Two of these pins stop a robot's turret if its control fails: one stands up from the base 125 mm from the upright axis, the other hangs from the turret at 121 mm, starting on the opposite side. The two mounting faces are 32 mm apart, each casting can take a hole reamed 30.5 mm deep, and a polyurethane sleeve with a 4 mm wall goes over the lower pin. They must meet between 170° and 172° of turn either way and together absorb about 720 J without breaking off; a bent pin is replaced. 4,000 are needed a year.

The pin has to bend and hold, so toughness matters more than hardness. It is turned from quenched and tempered 42CrMo4 bar and ground, with no hardening afterwards.

The diameter follows from the angle and the energy. At 16 mm the centres are 16 + 4 = 20 mm apart at contact, which is 9° short of half a turn, so the pins meet at 171°. With 750 MPa yield, bending one by 40° takes 750 × 16³ / 6 × 0.70 = 360 J, and the pair takes 720 J.

The length is 60 mm: 30 in the casting and 30 out, so the two overlap by 28 mm across the 32 mm gap. The pin is ground 0.03 mm over 16 for a press fit, and 1.5 mm chamfers lead it into the hole.

The model, in CadQuery:

```python
"""J1 stop pin, drawn about its own axis with one end on z = 0. J1 is the turret's upright axis."""

import cadquery as cq

TIGHT = 0.03  # r6 on a stop pin

d = 16
length = 60
over = TIGHT  # interference of a pin that nothing but its fit keeps in
edge = 1.5

result = (
    cq.Workplane("XY")
    .circle((d + over) / 2)
    .extrude(length)
    .edges("%CIRCLE")
    .chamfer(edge)
)
```
